- Lid over the terminal box on a welding robot's elbow, and the anchor for the conduit that arrives there.
- Datum: one corner of the elbow's flat pad. The pad's corners are (0, 0), (92, 0), (109, 154) and (0, 154) mm, rounded to a radius of 12 mm at y = 0 and 14 mm at y = 154. A gasket 1.2 mm thick lies on it.
- M5 threads in the pad at (8, 27), (86, 28), (98, 131) and (8, 131).
- Terminals and cables stand up to 25 mm above the pad.
- Conduit fitting: M32 × 1.5, thread 10 mm long, entering from above at (34, 42). It tugs each time the elbow moves.
- Lead grommet: 36 mm wide and 20 mm high, standing on the gasket at the edge x = 0, centred at y = 91. Its leads stay connected when the lid comes off.
- The lower arm swings past the edge y = 0, so nothing may overhang the pad.
- Spatter and dust. 300 a year.

The lid needs a thick threaded boss for the conduit and thin walls elsewhere. A sand casting in A356 gives both from one pattern, which suits 300 a year.

Its outline follows the pad, and the walls lean inward with 1.5° draft, so nothing overhangs. It stands 39 mm high with a 4 mm roof, which leaves 35 mm inside for terminals and looped cables.

Round the conduit hole the roof rises into a boss about 55 mm across. The metal there is 9 mm thick, six turns of the M32 × 1.5 thread.

The grommet sits in a notch of 36 × 20 mm that is open at the rim. The lid therefore lifts straight off, and the leads stay where they are. A closed hole would force every lead to be unplugged first.

Four bosses, 14 mm across, take the M5 screws, with the heads sunk in 10 mm counterbores. The rim is milled flat for the gasket.

CAD program (build123d, mm):

```python
"""Junction cover. The origin is on the elbow's axis: the pad's corner (0, 0) is at x = 104, y = 74, the lid's rim at z = 90, and the pad under the gasket at z = 88.8."""

import math
from typing import NamedTuple
from build123d import *

SHOULDER_X, SHOULDER_Z = 155, 450
ARM_LENGTH = 585
ARM_PITCH = 123
FORE_PITCH = 40
FLOOR = Location()
SHOULDER = Pos(SHOULDER_X, 0, SHOULDER_Z) * Rot(90, 0, 0)
ARM = SHOULDER * Rot(0, 0, ARM_PITCH)
ARM_TOP = ARM * Pos(ARM_LENGTH, 0)
ELBOW = ARM_TOP * Rot(0, 0, FORE_PITCH - ARM_PITCH)
NEAR = Rot(90, 0, 0)


def up(z):
    return Pos(0, 0, z)


def corners(w, h):
    return [(-w / 2, -h / 2), (w / 2, -h / 2), (w / 2, h / 2), (-w / 2, h / 2)]


CENTRE = [(0, 0)]
DRAFT = math.tan(math.radians(1.5))
LEAD_IN = 0.5
GASKET_GAP = 1.2
JUNCTION = [(104, 74, 12), (196, 74, 12), (213, 228, 14), (104, 228, 14)]
JUNCTION_Z = (90, 129)
JUNCTION_WALL = 4
JUNCTION_BEVEL = 9
JUNCTION_EXIT, JUNCTION_NOTCH = Pos(JUNCTION[0][0], 165, JUNCTION_Z[0] + GASKET_GAP) * Rot(90, -90, 0), (36, 20)  # open to the rim, so that the cover lifts off the leads
JUNCTION_PORT, JUNCTION_PORT_D = (138, 116), 32


def shifted(points, inset):
    """A counter-clockwise polygon (x, y, corner radius), moved inward."""
    out = []
    for a, b, c in zip(points[-1:] + points[:-1], points, points[1:] + points[:1]):
        u, v = (Vector(*b[:2]) - Vector(*a[:2])).normalized(), (Vector(*c[:2]) - Vector(*b[:2])).normalized()
        p = Vector(*b[:2]) + Vector(-u.Y - v.Y, u.X + v.X) * (inset / (1 + u.dot(v)))
        r = b[2] if len(b) > 2 else 0
        out.append((p.X, p.Y, r and max(r - math.copysign(1, u.cross(v).Z) * inset, 1)))
    return out


def outline(points, inset=0):
    """A face from a polygon (x, y, corner radius)."""
    points, stops = shifted(list(points), inset), []
    for a, b, c in zip(points[-1:] + points[:-1], points, points[1:] + points[:1]):
        p = Vector(*b[:2])
        u, v = (Vector(*a[:2]) - p).normalized(), (Vector(*c[:2]) - p).normalized()
        half = math.radians(u.get_angle(v)) / 2
        leg = b[2] / math.tan(half)
        stops.append((p + u * leg, b[2] and p + (u + v).normalized() * (b[2] / math.sin(half) - b[2]), p + v * leg))
    edges = []
    for (start, middle, end), after in zip(stops, stops[1:] + stops[:1]):
        if middle != 0:
            edges.append(Edge.make_three_point_arc(start, middle, end))
        if (after[0] - end).length > 1e-6:
            edges.append(Edge.make_line(end, after[0]))
    return Face(Wire(edges))


def oblong(w, h, r=0, at=(0, 0)):
    return [(at[0] + x, at[1] + y, r) for x, y in corners(w, h)]


def span(x0, x1, y0, y1, r=0):
    return oblong(x1 - x0, y1 - y0, r, ((x0 + x1) / 2, (y0 + y1) / 2))


def prism(points, z0, z1, on=FLOOR, mode=Mode.ADD, inset=0):
    extrude(on * up(z0) * outline(points, inset), amount=z1 - z0, dir=Plane(on).z_dir, mode=mode)


def tiered(points, levels, on=FLOOR):
    """A solid through one outline at several (z, inset): walls with draft, bevels and steps."""
    return Solid.make_loft([(on * up(z) * outline(points, inset)).outer_wire() for z, inset in levels], ruled=True)


def rod(d, z0, z1, at=CENTRE, on=FLOOR, mode=Mode.ADD):
    with Locations(*[on * Pos(x, y, (z0 + z1) / 2) for x, y in at]):
        Cylinder(d / 2, abs(z1 - z0), mode=mode)


def bore(d, z0, z1, at=CENTRE, on=FLOOR):
    rod(d, z0, z1, at, on, Mode.SUBTRACT)


def spin(profile, on=FLOOR, mode=Mode.ADD):
    """Revolves a section (radius, z, corner radius) about z."""
    revolve(on * NEAR * outline(profile), Axis(on.position, Plane(on).z_dir), mode=mode)


def steps(z, *lands):
    """A stepped contour (radius, z) from z on; each land is (diameter, to z) or a taper (diameter, to z, end diameter)."""
    points = []
    for d, end, *taper in lands:
        points += [(d / 2, z), ((taper[0] if taper else d) / 2, end)]
        z = end
    return [p for k, p in enumerate(points) if k == 0 or p != points[k - 1]]


class Turned(NamedTuple):
    outside: list
    inside: list = ()
    edge: float = LEAD_IN

    def contour(self, inner=False):
        """The outside or the bore, with its square outer corners chamfered."""
        points, way, out = list(self.inside if inner else self.outside), -1 if inner else 1, []
        ends = [(points[0][0] - 9 * way, points[0][1]), *points, (points[-1][0] - 9 * way, points[-1][1])]
        for a, (r, z), b in zip(ends, points, ends[2:]):
            if a[1] == z and b[0] == r and way * (r - a[0]) > self.edge:
                out += [(r - way * self.edge, z), (r, z + self.edge)]
            elif b[1] == z and a[0] == r and way * (r - b[0]) > self.edge:
                out += [(r, z - self.edge), (r - way * self.edge, z)]
            else:
                out.append((r, z))
        return out

    def section(self):
        outside = self.contour()
        return outside + (self.contour(True)[::-1] if self.inside else [(0, outside[-1][1]), (0, outside[0][1])])


METRIC = {3: (0.5, 3.4, 5.5, 2.5, 6.5), 4: (0.7, 4.5, 7, 3, 8), 5: (0.8, 5.5, 8.5, 4, 10), 6: (1, 6.6, 10, 5, 11), 8: (1.25, 9, 13, 6, 15), 10: (1.5, 11, 16, 8, 18), 12: (1.75, 13.5, 18, 10, 20), 16: (2, 17.5, 24, 14, 26)}
WASHERS = {4: (4.3, 9, 0.8), 8: (8.4, 15, 1.6), 10: (10.5, 18, 1.6)}  # bore, outside, thickness


class Bolts(NamedTuple):
    """A group of cap screws. on: the joint face, with z toward the heads; grip: what lies between it and the heads."""
    on: Location
    at: list
    m: int
    length: int
    grip: float
    through: float = 0  # the tapped wall's thickness, where the thread runs right through
    washer: bool = False

    def seen_from(self, place):
        return self._replace(on=place.inverse() * self.on)

    @property
    def head(self):
        return self.grip + (WASHERS[self.m][2] if self.washer else 0)

    @property
    def counterbore(self):
        return WASHERS[self.m][1] + 1 if self.washer else METRIC[self.m][4]

    @property
    def thread(self):
        return self.through or self.length - self.head + max(1.5, math.ceil(3 * METRIC[self.m][0]) / 2)

    @property
    def drilled(self):
        return self.through or self.thread + 2 * METRIC[self.m][0]

    def places(self):
        return [self.on * Pos(x, y, self.head) for x, y in self.at]


class Pins(NamedTuple):
    """Dowel pins, ISO 2338 m6. on: the joint face, with z toward the piece that slips onto them; depth: how far they are pressed into the other.
    A diamond pin stands beside a pilot, relieved toward it and away from it: it clocks the piece, and leaves the centring to the pilot."""
    on: Location
    at: list
    d: int
    length: int
    depth: float
    diamond: bool = False

    def seen_from(self, place):
        return self._replace(on=place.inverse() * self.on)

    @property
    def name(self):
        return f"{'Diamond pin' if self.diamond else 'Dowel'} {self.d}x{self.length}"

    def places(self):
        return [self.on * Pos(x, y, -self.depth) * Rot(0, 0, math.degrees(math.atan2(y, x)) * self.diamond) for x, y in self.at]


def holes(groups, place, contour):
    """Cuts the contour of each group of screws at each of its points."""
    cutters = []
    for b in [groups] if isinstance(groups, (Bolts, Pins)) else groups:
        cutter = Solid.revolve(NEAR * outline(Turned(contour(b), edge=math.inf).section()), 360, Axis.Z)
        cutters += [b.seen_from(place).on * Pos(*p) * cutter for p in b.at]
    if cutters:
        add(cutters, mode=Mode.SUBTRACT)


def clear(groups, place=FLOOR, sunk=0):
    holes(groups, place, lambda b: steps(-0.5, (METRIC[b.m][1], b.grip), (b.counterbore, b.grip + sunk)) if sunk else steps(-0.5, (METRIC[b.m][1], b.grip + 0.5)))


JUNCTION_COVER = ELBOW * up(GASKET_GAP)
JUNCTION_SCREWS = Bolts(ELBOW * up(JUNCTION_Z[0]), [(112, 101), (190, 102), (202, 205), (112, 205)], 5, 35, 26)


def cover_room(points, screws, z0, z1, inset, boss, bevel=5):
    """The drafted inside of a cast cover."""
    with BuildPart() as part:
        add(tiered(points, [(z0 - 3, inset - 3 * DRAFT), (z1 - bevel, inset + (z1 - z0) * DRAFT), (z1, inset + bevel)]))
        for x, y in screws:
            spin([(0, z0 - 4), (boss / 2 - 0.2, z0 - 4), (boss / 2 + (z1 - z0) * DRAFT, z1 + 1), (0, z1 + 1)], Pos(x, y), Mode.SUBTRACT)
    return max(part.solids(), key=lambda s: s.volume)


def junction_shell(stock=0):
    low, top = JUNCTION_Z
    with BuildPart() as part:
        add(tiered(JUNCTION, [(low - stock, -stock * DRAFT), (top - JUNCTION_BEVEL, (top - low - JUNCTION_BEVEL) * DRAFT), (top, JUNCTION_BEVEL + 1)]))
        spin([(0, top - JUNCTION_BEVEL), (29, top - JUNCTION_BEVEL), (27, top + 5), (0, top + 5)], Pos(*JUNCTION_PORT))
        add(cover_room(JUNCTION, JUNCTION_SCREWS.at, low, top - JUNCTION_WALL, JUNCTION_WALL + 0.5, 14, JUNCTION_BEVEL - 2), mode=Mode.SUBTRACT)
    return part.part


with BuildPart() as part:
    add(junction_shell())
    bore(JUNCTION_PORT_D, JUNCTION_Z[0], JUNCTION_Z[1] + 6, [JUNCTION_PORT])
    prism(span(-JUNCTION_NOTCH[0] / 2, JUNCTION_NOTCH[0] / 2, -1, JUNCTION_NOTCH[1]), -8, 2, up(-GASKET_GAP) * JUNCTION_EXIT, Mode.SUBTRACT)
    clear(JUNCTION_SCREWS, JUNCTION_COVER, 20)

result = part.part
```
